Backlash in the servo gears lets a quadrotor's arm rattle. We want a spring layer that keeps a felt rubbing face lightly pressed on the body, without loading the servo.

Measure from the arm's pivot axis and from the body's underside, in mm. The body's round servo seat has a radius of 12 and stands from z 0 to 27. The arm's flat post faces it at 19.5 from the axis. The post is 14 wide and flat from z 4 to 33. The felt is 4 thick and covers your piece fully.

The arm swings through 170°, and friction must stay below 0.02 N m. Printed faces may be a few tenths out. Indoor use; twenty a year.

The gap is 19.5 − 12 = 7.5 mm, and the felt fills 4 of it. A 4 mm foam therefore gets squeezed by 0.5 mm, an eighth of its thickness, so print errors of a few tenths change the pressure but never open a gap.

I use soft open-cell polyurethane of 8 kPa at 25 %. The flat pad meets the round seat over a strip about 7 mm wide and 23 mm high. Even at 8 kPa that presses with only 1.3 N. With a friction coefficient of 0.5 at 12 mm radius, the drag is 0.008 N m.

The pad is 29 mm high, from z 4 to 33, which uses the post's flat and stays off the blends at both ends. It is 16 mm wide. It is glued to the post, and the felt to it. The outline is laser cut from sheet, with 1 mm corners that are less apt to peel.

The part in FreeCAD (millimetres):

```python
"""Damping foam, drawn lying flat.

z = 0 is the face glued to the post, and +z points to the pivot axis. y runs up the post;
y = 0 is the pad's middle, 18.5 above the body's underside.
"""

import FreeCAD as App
import Part
from FreeCAD import Vector

DAMPING_W = 16
DAMPING_H = 29
FOAM_T = 4
SOFT_CORNER = 1
width = DAMPING_W
length = DAMPING_H
thickness = FOAM_T

pad = Part.makeBox(width, length, thickness, Vector(-width / 2, -length / 2, 0))
corners = [
    e for e in pad.Edges
    if e.BoundBox.ZLength > thickness / 2
]
pad = pad.makeFillet(SOFT_CORNER, corners)

result = pad
Part.show(result)
```
